When someone cuts a chicken joint with kitchen shears, the thumb pushes down on the lower bar of its loop with up to 150 N. This part cushions that bar and both ends of the loop, and gives hold with wet hands.

Datum: pivot axis, x to the tips, y up, mm; z = 0 is the handle's mid-plane. It mates with a rigid glass-filled polypropylene handle, 11 thick where bare. Under the grip the handle narrows to a core 9 thick:

- lower bar: inner face at y = -2.3 at x = -90, with its outer edge left bare at y = -7.3;
- rear end: x = -119.3 to -111.4 at y = 9;
- front end: x = -68.9 to -60.8 at y = 10;
- neck, ahead of the front end: top at y = 4.3 at x = -50, covered as far as x = -39.

Slots 1.6 and 3.2 wide open to the back of the core, with floors near z = 0. The 3.2 one, along the lower bar, also breaks through the inner face, whose back half is thus at y = -3.7 at x = -90. The upper bar's bare inner face is at y = 20.6.

Needs: a thumb opening of 35 x 18 or more, no edge that peels, no trapped water, dishwasher use, and 200,000 a year.

Wet hands and a hard push call for a soft skin that cannot creep or lift. It is TPE of about 60 Shore A, moulded over the finished handle as a second shot, so no gap is left for water.

The skin is about 1 mm or more over the core. It brings the surface flush with the bare handle at 11 mm and leaves a thumb opening of 40 x 22 mm. It wraps right round the core at both ends of the loop, and from the front end it runs on along the top of the neck. Along the lower bar it covers the inner side, where the thumb presses, and leaves the outer edge hard.

It also fills the slots in the back of the core, which key it in place. Its borders end against steps with slight draft instead of thinning to a feather edge. All of it is one connected body, so a single gate at the rear of the loop fills it.

The model, in FreeCAD:

```python
"""Thumb grip."""

import math
from itertools import accumulate
import FreeCAD as App
import Part
from FreeCAD import Vector

HANDLE_T, DRAFT = 11, 1
SKIN = 1  # the grip's least thickness
NOSE_R = 0.9
THUMB_RIM = [
    [(-22, 11.4, 2.6), (-32, 9.5, 3), (-42, 7.2, 2.8), (-50, 5.3, 2.2), (-55, 4.8, 2), (-58.3, 6, 2.4), (-59.8, 9.7, 3.4),
     (-61.3, 15.3, 3.2), (-64.9, 20.6, 2.9), (-72.7, 25.1, 2.8), (-85.5, 26.6, 2.7), (-97, 25.6, 2.7), (-108, 23.8, 3),
     (-114.5, 20.8, 3.7), (-118.6, 15.5, 4), (-120.3, 8, 4.1), (-118.8, 0.6, 3.6), (-114, -4.7, 3), (-105, -7, 2.2),
     (-90, -7.3, 1.9), (-75, -7.3, 1.8), (-63, -6.8, 1.7), (-55, -5.2, 1.6), (-47, -2, 1.5), (-40, 0, 1.4), (-33, 0.7, 1.4), (-26, 0.5, 1.3)],
    [(-25, -3, 1.3)],
    [(-20.8, -3.1, 1.3), (-16, -1.4, 1.3)],
    [(-16.2, 2, 1.3), (-16.4, 7.5, 1.4), (-14.6, 12.3, 1.6)]]
THUMB_LOOP = [[(-69.9, 10, 3.7), (-72.6, 2.5, 2.7), (-79, -0.8, 2.6), (-90, -1.3, 2.7), (-102, -1, 2.6), (-108.4, 2.5, 3.5),
               (-110.4, 9.3, 4.5), (-107.5, 15.8, 3.6), (-100, 19.1, 2.8), (-87, 20.6, 2.7), (-77.7, 19.9, 2.7), (-72, 16.1, 3)]]
THUMB_SOFT = [
    [(-119.5, -3.2)], [(-113.7, -0.7)],
    [(-110.5, -2.8), (-103.7, -4.2), (-90, -4.7), (-78.5, -3.7), (-71, -0.2), (-67, 5.3), (-64.3, 7.3), (-61.8, 5.2), (-58.5, 3.2),
     (-54, 2.4), (-48, 3), (-40.8, 4.7)],
    [(-37.3, 10.3)], [(-61, 20.1)], [(-73, 14.2)], [(-107.5, 11.8)], [(-124, 17)]]
THUMB_SLOTS = [(1.6, (-113, 0.3), (-115.2, 11), (-104, 21.3)), (1.6, (-64.9, 7), (-67.7, 17.5), (-75, 22.3)),
               (1.6, (-111.2, -1.2), (-107, -2.5), (-102.5, -2.6)), (3.2, (-101.5, -1.9), (-92, -2.1), (-79, -1.7))]
SLOT_FLOOR = -0.2
UP = Vector(0, 0, 1)


def section(runs, z, inset):
    """An outline at height z, each point drawn in by inset(its rounding)."""
    rows = sum(runs, [])
    rim, points = [Vector(row[0], row[1], z) for row in rows], []
    for before, p, after, row in zip([rim[-1], *rim], rim, [*rim[1:], rim[0]], rows):
        a, b = (p - before).normalize(), (after - p).normalize()
        points.append(p + UP.cross(a + b) * (inset(row[-1]) / (1 + a.dot(b))))
    chords = [(b - a).Length for a, b in zip([rim[-1], *rim], rim)]
    if len(runs) == 1:
        parameters = [0, *accumulate([*chords[1:], chords[0]])]
        curve = Part.BSplineCurve()
        curve.interpolate(Points=points, PeriodicFlag=True, Parameters=parameters)
        return Part.Wire([curve.toShape()])
    edges, ends = [], list(accumulate(map(len, runs)))
    near = lambda corner, other: corner + (other - corner).normalize() * NOSE_R
    for i, j in zip([0, *ends], ends):
        run = [points[i - 1], *points[i:j]]
        corner, start, end = run[-1], near(run[0], run[1]), near(run[-1], run[-2])
        along = [NOSE_R, *accumulate([*chords[i:j - 1], chords[j - 1] - NOSE_R])]
        # accumulate starts from the first chord, measured from the run's sharp corner
        curve = Part.BSplineCurve()
        curve.interpolate(Points=[start, *run[1:-1], end], Parameters=along)
        nose = Part.BezierCurve()
        nose.setPoles([end, corner, near(corner, points[j % len(points)])])
        edges += [curve.toShape(), nose.toShape()]
    return Part.Wire(edges)


def ring(rim, loop, skin=0):
    """A handle's loop and neck, with quarter-ellipse flanks and flat crowns; with skin, the bridge under the grip."""
    last = math.radians(88)

    def lofted(runs):
        levels = []
        for t in (last * k / 6 for k in range(-6, 7)):
            share = (1 - math.cos(t)) / (1 - math.cos(last))
            z = (HANDLE_T / 2 - skin) * math.sin(t) / math.sin(last)
            levels.append(section(runs, z, lambda r: share * r + (1 - share) * min(0.7 * r, skin)))
        return Part.makeLoft(levels, True, False, False, 8)

    return lofted(rim).cut(lofted(loop))


def slot(width, *arc):
    """A curved slot, drafted wider from its floor down."""
    depth = HANDLE_T / 2

    def outline(z, half):
        path = Part.Arc(*(Vector(x, y, z) for x, y in arc)).toShape()
        first, last = path.ParameterRange
        stations = (first, (first + last) / 2, last)
        a, m, b = (path.valueAt(u) for u in stations)
        ta, tm, tb = (path.tangentAt(u) * half for u in stations)
        na, nm, nb = (UP.cross(t) for t in (ta, tm, tb))
        return Part.Wire([
            Part.Arc(a - na, m - nm, b - nb).toShape(),
            Part.Arc(b - nb, b + tb, b + nb).toShape(),
            Part.Arc(b + nb, m + nm, a + na).toShape(),
            Part.Arc(a + na, a - ta, a - na).toShape()])

    wider = depth * math.tan(math.radians(DRAFT))
    return Part.makeLoft([outline(SLOT_FLOOR, width / 2), outline(SLOT_FLOOR - depth, width / 2 + wider)], True, True)


def soft_room(rim, loop, area, slots):
    """The room that a grip may take: its area, with drafted steps, and the slots, less the bridge."""
    lean = HANDLE_T * math.tan(math.radians(DRAFT))
    first, *others = [slot(*row) for row in slots]
    coring = first.fuse(others).removeSplitter()
    levels = [section(area, k * HANDLE_T, lambda _: lean * (0.5 - abs(k))) for k in (-1, 0, 1)]
    room = Part.makeLoft(levels, True, True)
    return room.cut(ring(rim, loop, SKIN)).fuse(coring)


result = ring(THUMB_RIM, THUMB_LOOP).common(soft_room(THUMB_RIM, THUMB_LOOP, THUMB_SOFT, THUMB_SLOTS))
Part.show(result)
```
